- Job: joins the tops of two toy motors that stand back to back, and carries a plate for the wing.
- Datum: centre of the underside; x forward, y across, z up.
- Below, at z = 0: studs 4.86 mm across and 1.7 mm high. Eight belong to the motors, at x ±4, y ±4 and ±12. Four belong to two cable plugs, at x -4, y ±20 and ±28. All must be gripped, so that the plugs stay down too.
- Above, at z = 9.6: a plate of 2 x 8 studs on the 8 mm grid, to be held by studs of the same size.
- Ahead: the controller's rear wall at x = 8.1.
- Load: at stall the gears tip each motor toward the other with about 55 N mm.
- Pressed on and pulled off by children, indoors.
- 80,000 a year.

The load is slight, so grip and moulding set the shape. I make it a hollow ABS block, 63.8 x 15.8 x 9.6 mm, injection moulded in a two-part tool that opens along the studs.

The outer studs span 12.86 mm across the brick and the hollow is 12.8 mm wide, so the walls grip by 0.06 mm. Seven tubes, 6.51 mm across, stand between each four studs, where the diagonal leaves 6.45 mm. They grip the inner sides by the same amount. That is at the mouth: the draft raises both grips to about 0.09 mm near the studs' tops. ABS is springy enough to take that fit many times.

Walls are 1.5 mm and the roof is 1.1 mm. The hollow is 8.5 mm deep, so walls and tubes have 0.5 degrees of draft to leave the core. The top has all 16 studs, with 0.2 mm chamfers that lead the plate on. The front face stops 0.2 mm short of the controller.

CAD program (CadQuery, mm):

```python
"""Tie brick. Here x runs along its length, which is the brief's y; the origin is the brief's."""

import math
import cadquery as cq

PITCH, BRICK, GAP = 8, 9.6, 0.1
WALL, ROOF = 1.5, 1.1
DRAFT = 0.5  # degrees on walls deeper than a plate
STUD_D, STUD_H, LEAD_IN = 4.86, 1.7, 0.2
CLUTCH_D = 4.8
TUBE_D, TUBE_BORE = PITCH * math.sqrt(2) - CLUTCH_D, 4.7  # the bore leaves the tube a wall of 0.9


def span(studs):
    return studs * PITCH - 2 * GAP


studs = 8
height = BRICK

body = cq.Workplane("XY").rect(span(studs), span(2)).extrude(height, taper=DRAFT)

# a brick's deep hollow has draft
hollow = (
    cq.Workplane("XY")
    .rect(span(studs) - 2 * WALL, span(2) - 2 * WALL)
    .extrude(height - ROOF, taper=DRAFT)
)
tubes = (
    cq.Workplane("XY")
    .rarray(PITCH, PITCH, studs - 1, 1)
    .circle(TUBE_D / 2)
    .extrude(height - ROOF, taper=-DRAFT)
)
bores = (
    cq.Workplane("XY")
    .rarray(PITCH, PITCH, studs - 1, 1)
    .circle(TUBE_BORE / 2)
    .extrude(height - ROOF, taper=DRAFT)
)
body = body.cut(hollow).union(tubes).cut(bores)

stud_grid = (
    cq.Workplane("XY", origin=(0, 0, height))
    .rarray(PITCH, PITCH, studs, 2)
    .circle(STUD_D / 2)
    .extrude(STUD_H)
)
result = body.union(stud_grid).faces(">Z").edges().chamfer(LEAD_IN)
```
